- Holds a sheet mask that hides the inside of a lift behind a slot. Nothing else holds this mask. The mask rides up and down with the lift carriage.
- Origin on the carriage's tilt axis, in the wall plane: x forward, y sideways, z up.
- Carriage plate: 25 thick, x = 291.5 to 316.5, with its bottom edge at z = −448.5. M5 threads in that edge at x = 304, y = 40 and 100.
- Mask: 1.5 mm steel sheet, 250 wide, from z = −610 to 0, with its back face at x = 424.5. It weighs 1.7 kg.
- An upper mask of the same sheet and width goes on in the same plane from z = 1 to 320, and is screwed to the top of the carriage plate. A neck of 160 diameter turns on the tilt axis, in a 166 hole that the two masks share.
- Behind both masks turns the neck's flange, 580 in diameter, with its front face at x = 414.5.
- A pinion turns above, down to z = −403 and out to x = 390.
- Travel 500 at 40 mm/s; no other load than handling.
- 60 a year.

Only a light sheet has to be held 108 mm in front of the carriage, so a folded strip is strong enough, though too soft to steady the mask alone. It is 1.5 mm DC01, laser-cut and bent once. Being steel of the mask's own thickness, it can be spot-welded to it.

The long leg lies flat under the carriage plate, 133 mm deep, and passes well below the pinion. Two 5.5 mm holes take screws from below, where a driver reaches them once the mask is in place.

The short leg turns up 40 mm behind the mask. That is room for spot welds, and it puts no edge or weld in front. The pinion ends 7 mm above its top and more than 30 mm behind it.

A width of 120 mm covers both screws and keeps the mask from swinging about a single point. The bracket is powder-coated together with the mask after welding.

This bracket alone doesn't hold the mask steadily. The mask's 16 N bend the long leg so far that its top, 450 mm up, leans 6 mm forward, and each newton of a hand's push there moves it back by more than 4 mm: less than 2 N put the edge of its hole on the weld between neck and flange, which turns. A bracket of 3 mm sheet would still leave 2 mm to the newton, because the mask itself bends. So the designer of the two masks is asked to tie this one's top to the upper mask on both sides of the neck, at y = ±108, by steel straps 60 x 25 x 3, from z = −30 to 30. They are spot-welded to the back of this mask and take two M4x6 screws each through 4.5 mm holes in the upper one, at z = 8 and 22; a newton then moves the sheet by about 0.4 mm. That alone isn't enough: the weld between neck and flange, of 8 mm throat, rises to 1.7 mm behind the hole's edge, and a push of about 4 N still puts the edge on it. So each strap also gets a self-adhesive polyethylene slide pad, 25 x 25 x 6, on the back of its lower half, stuck on after coating. The pads stand 1 mm off the flange and reach 4.5 mm further back than the screws, so that a push rubs plastic on the flange before the edge meets the weld. A hard push right beside the neck can still bring the edge there, and scratches the weld's paint.

The bracket itself needs no change for the straps. With them on, the mask comes up from 120 mm below its place, so that they pass under the neck. The model still lacks the straps, their screws and holes, and the pads.

CAD program (CadQuery, mm):

```python
"""Mask bracket."""

import cadquery as cq

CLEARANCE = {5: 5.5}  # ISO 273
GUIDE_45_HEIGHT = 70
LIFT_BAR_BED = 20
SHEET = 1.5
UPRIGHT_D = 200
LIFT_PLATE_T = 25
MASK_X = 426
MASK_W = 250
MASK_Z = (-450, 320)
UPRIGHT_X = (SHEET, SHEET + UPRIGHT_D)
LIFT_RAIL_X = UPRIGHT_X[1] + LIFT_BAR_BED
LIFT_PLATE_X = (LIFT_RAIL_X + GUIDE_45_HEIGHT, LIFT_RAIL_X + GUIDE_45_HEIGHT + LIFT_PLATE_T)
BEND_R = 2  # inside radius

width = MASK_W / 2 - 5
left, right = LIFT_PLATE_X[0], MASK_X - SHEET
bottom, top = MASK_Z[0], MASK_Z[0] + 40

# Bent sheet
bracket = (
    cq.Workplane("XZ")
    .polyline(
        [
            (left, bottom),
            (right, bottom),
            (right, top),
            (right - SHEET, top),
            (right - SHEET, bottom + SHEET),
            (left, bottom + SHEET),
        ]
    )
    .close()
    .extrude(-width)
    .edges("|Y")
    .edges(">X and <Z")
    .fillet(BEND_R + SHEET)
    .edges("|Y")
    .edges(cq.selectors.NearestToPointSelector((right - SHEET, width / 2, bottom + SHEET)))
    .fillet(BEND_R)
)

# Clearance holes for the mask screws
holes = (
    cq.Workplane("XY", origin=(sum(LIFT_PLATE_X) / 2, 0, bottom - 1))
    .pushPoints([(0, 40), (0, 100)])
    .circle(CLEARANCE[5] / 2)
    .extrude(SHEET + 2)
)

result = bracket.cut(holes)
```
